A rotary gripper's body has an undercut channel on top, and the part in it guides two position switches, 4 mm across, and closes an opening into a cavity with moving parts. From the body's rear face and the channel floor, the channel is 16 mm wide up to 5.6 mm, then 14 mm wide up to the body's top at 7.6 mm; switch tracks, 4.4 mm wide and 1.2 mm deep, lie 4 mm either side of the middle. The cavity removes the floor over the first 12.5 mm, and parts turn there 2.9 mm below floor level. A cover closes the rear face with a round pilot 1 mm long, which rises to 3.1 mm above the floor. Switch holders, 5.6 mm wide, brace upward at 4.3 mm. A turning scale just ahead of the 35 mm long body needs an index mark; 2,000 a year.

A shape with ledges, lips and two long windows calls for moulding, and PA6 is tough enough for thin lips. The guide slides in from the rear with 0.15 mm of play a side and stays below the body's top.

Over the cavity it has a tray, whose floor is 1 mm thick and lies 0.7 mm above the turning parts. The tray carries the tracks on to the rear. Its front end at 12.4 mm meets the cavity's end, and a tongue over the pilot meets the rear cover, so the guide is trapped without a screw.

The windows are 5.8 mm wide and open upward as far as 14.5 mm, where the holder drops in. From there to 32 mm, lips narrow the top to 4.4 mm, which still lets the switch in from above, and the holder braces under them. Upper and lower mould halves shut off on each other at the lips, so no slides are needed. The lower half also forms the rear face under the tongue, so that face runs from 1.1 mm at the tongue to 1.17 mm at the tray's underside; with the main block's own draft it would lean 0.04 mm the wrong way and catch on that half. The tongue is as wide as the guide, so that one plain face does. A small triangle near the front is the index.

The model, in CadQuery:

```python
"""Switch guide. It stands on the channel's floor at z = 0; x is the distance from the body's rear face.
CHANNEL_LIP_Y and CHANNEL_FLOOR_Y are heights above the body's axis."""

import math
import cadquery as cq

DRAFT = 0.7
CHANNEL_MOUTH, CHANNEL_W, CHANNEL_LIP_Y, CHANNEL_FLOOR_Y = 14, 16, 18.5, 12.9
TRACK_X, TRACK_W, TRACK_DEEP = 4, 4.4, 1.2  # tracks for the gripper switches
PILOT_L = 1
RAIL_FROM, RAIL_TO, RAIL_PLAY, RAIL_H, TONGUE_Z, TRAY_TO, TRAY_T = 1.1, 34.4, 0.15, 6.1, 3.3, 12.4, 1
WINDOW_FROM, WINDOW_LIP_FROM, WINDOW_TO, WINDOW_W, WINDOW_LIP_Z = 2.6, 14.5, 32, 5.8, 4.3
POINTER_AT, POINTER_L, POINTER_DEEP = 33.8, 2, 0.2  # the index that the turning scale is read against
SIDES = (-1, 1)


def pad(x0, x1, y, width, z0, z1, draft=DRAFT):
    """A block from x0 to x1 and from z0 to z1, that narrows toward z1 by its draft."""
    lean = 2 * abs(z1 - z0) * math.tan(math.radians(draft))
    return (
        cq.Workplane("XY", origin=((x0 + x1) / 2, y, z0))
        .rect(x1 - x0, width)
        .workplane(offset=z1 - z0)
        .rect(x1 - x0 - lean, width - lean)
        .loft(ruled=True)
    )


def rail_windows():
    """What the mould's upper and lower half take out of the switch guide."""
    upper = [pad(WINDOW_FROM, WINDOW_LIP_FROM, s * TRACK_X, WINDOW_W, 0, RAIL_H, -DRAFT) for s in SIDES]
    upper += [pad(WINDOW_FROM, WINDOW_LIP_FROM, s * TRACK_X, TRACK_W, 0, -TRACK_DEEP) for s in SIDES]  # the tray carries on the tracks, and the ledges that the holder slides on
    upper += [pad(WINDOW_LIP_FROM - 1, WINDOW_TO, s * TRACK_X, TRACK_W, WINDOW_LIP_Z, RAIL_H, -DRAFT) for s in SIDES]
    return upper, [pad(WINDOW_LIP_FROM - 1, WINDOW_TO, s * TRACK_X, WINDOW_W, WINDOW_LIP_Z, 0, -DRAFT) for s in SIDES]


wide, narrow, shoulder = CHANNEL_W - 2 * RAIL_PLAY, CHANNEL_MOUTH - 2 * RAIL_PLAY, CHANNEL_LIP_Y - CHANNEL_FLOOR_Y - RAIL_PLAY
upper, lower = rail_windows()
rail = (
    pad(RAIL_FROM - PILOT_L, RAIL_TO, 0, wide, 0, shoulder)
    .union(pad(RAIL_FROM, TRAY_TO, 0, wide, 0, -TRACK_DEEP - TRAY_T))  # the tray, which closes the cavity
    .cut(pad(0, RAIL_FROM, 0, CHANNEL_W, TONGUE_Z, -TRACK_DEEP - TRAY_T, -DRAFT))  # room for the pilot; the mould's lower half forms this rear face
    .union(pad(RAIL_FROM - PILOT_L, WINDOW_FROM, 0, narrow, TONGUE_Z, RAIL_H, 0))
    .union(pad(WINDOW_LIP_FROM, RAIL_TO - 0.1, 0, narrow, shoulder, RAIL_H, 0))
    .union(pad(WINDOW_FROM, WINDOW_LIP_FROM, 0, 2 * TRACK_X, shoulder, RAIL_H, 0))
)
for window in upper + lower:
    rail = rail.cut(window)

pointer = (
    cq.Workplane("XY", origin=(0, 0, RAIL_H))
    .polyline([(POINTER_AT, 0), (POINTER_AT - POINTER_L, POINTER_L / 2), (POINTER_AT - POINTER_L, -POINTER_L / 2)])
    .close()
    .extrude(-POINTER_DEEP)
)

result = rail.cut(pointer)
```
